Design the end piece of a stainless drain tube, 32 mm outside and 28 mm inside, on a vacuum filtration manifold; the tube starts 26 mm in from this part's outer face, and filtrate must run out through the part when the tube is tilted. The outer face takes a G1/4 fitting with a 17 mm stub, a 16.8 mm shoulder and, next to that, a relief 11.2 mm across and 3 mm long that carries an 11 × 2 mm O-ring to be squeezed 20%, while a 12 mm end plate with a 32 mm bore slides on flush with the same face and is held by a 90° cone-point screw from below, 6 mm in, whose 1.5 mm tip goes 2 mm deep. It sees 85 kPa of vacuum, 6 N m from the fitting, 37 N when the manifold is lifted, detergent, ethanol and steam at 121 °C, and 3,000 are made a year.

This part has to join a tube, a plate and a screwed fitting, all on one axis, so it is turned from 316 stainless bar. That steel welds to the tube and stands the steam.

- **Outside:** 31.94 mm leaves 0.06 mm of play in the plate's bore. A 1 mm pilot centres the boss in the tube for a butt weld, 14 mm inboard of the plate.
- **Seal:** the mouth is bored to 14.4 mm, 2.8 mm deep. Over the 11.2 mm relief that leaves (14.4 − 11.2) / 2 = 1.6 mm for a 2 mm cord, which is 20% squeeze. The fitting's shoulder lands on the face, so tightening cannot crush the ring.
- **Drain:** behind the 17 mm deep port the bore opens in a cone to 26.1 mm. A flat floor there would hold back filtrate when the tube is tilted.
- **Dimple:** a 90° countersink, 5.5 mm wide, fixes the plate both along and around the boss. Its 2 mm pilot hole keeps the screw's tip free, so the cone's flanks bear.

The model, in build123d:

```python
"""End boss. Its outer face lies at z = 0 and the tube toward -z; +x points down in use."""

from build123d import *

PLATE_T = 12
HEADER_D = 32
HEADER_WALL = 2
BOSS_PLAY, BOSS_L, PILOT_L = 0.06, 26, 1  # butt-welded to the tube and polished flush; the seam melts the pilot
BOSS_D = HEADER_D - BOSS_PLAY
TUBE_GAP = 0.3
DIMPLE_D, DIMPLE_PILOT, DIMPLE_DEPTH = 5.5, 2, 3  # takes the point of the plate's screw, and so places the plate along and about the header
G_D = 13.16
G_STUB = 17
GLAND_D = 14.4
GLAND_L = 2.8


def outline(points, plane=Plane.XZ):
    """A closed sketch through the corners; a third number rounds a corner."""
    with BuildSketch() as sketch:
        with BuildLine():
            Polyline([p[:2] for p in points], close=True)
        make_face()
        for a, b, radius in (p for p in points if len(p) == 3):
            fillet(sketch.vertices().sort_by_distance((a, b, 0))[0], radius)
    return plane * sketch.sketch


PILOT_R = (HEADER_D - TUBE_GAP) / 2 - HEADER_WALL
BOSS_OUTSIDE = [(BOSS_D / 2 - 0.3, 0), (BOSS_D / 2, -0.3), (BOSS_D / 2, -BOSS_L), (PILOT_R, -BOSS_L), (PILOT_R, -BOSS_L - PILOT_L)]
BOSS_CONE = [(PILOT_R - 0.8, -BOSS_L - PILOT_L), (G_D / 2, -G_STUB)]  # the tilted header drains through it
GLAND = [(G_D / 2, -GLAND_L), (GLAND_D / 2, -GLAND_L), (GLAND_D / 2, -0.6), (GLAND_D / 2 + 0.3, 0)]

with BuildPart() as boss:
    revolve(outline([*BOSS_OUTSIDE, *BOSS_CONE, *GLAND]), Axis.Z)
    with Locations(Plane.YZ.offset(BOSS_D / 2) * Pos(0, -PLATE_T / 2)):
        CounterSinkHole(DIMPLE_PILOT / 2, DIMPLE_D / 2, DIMPLE_DEPTH, 90)

result = boss.part
```
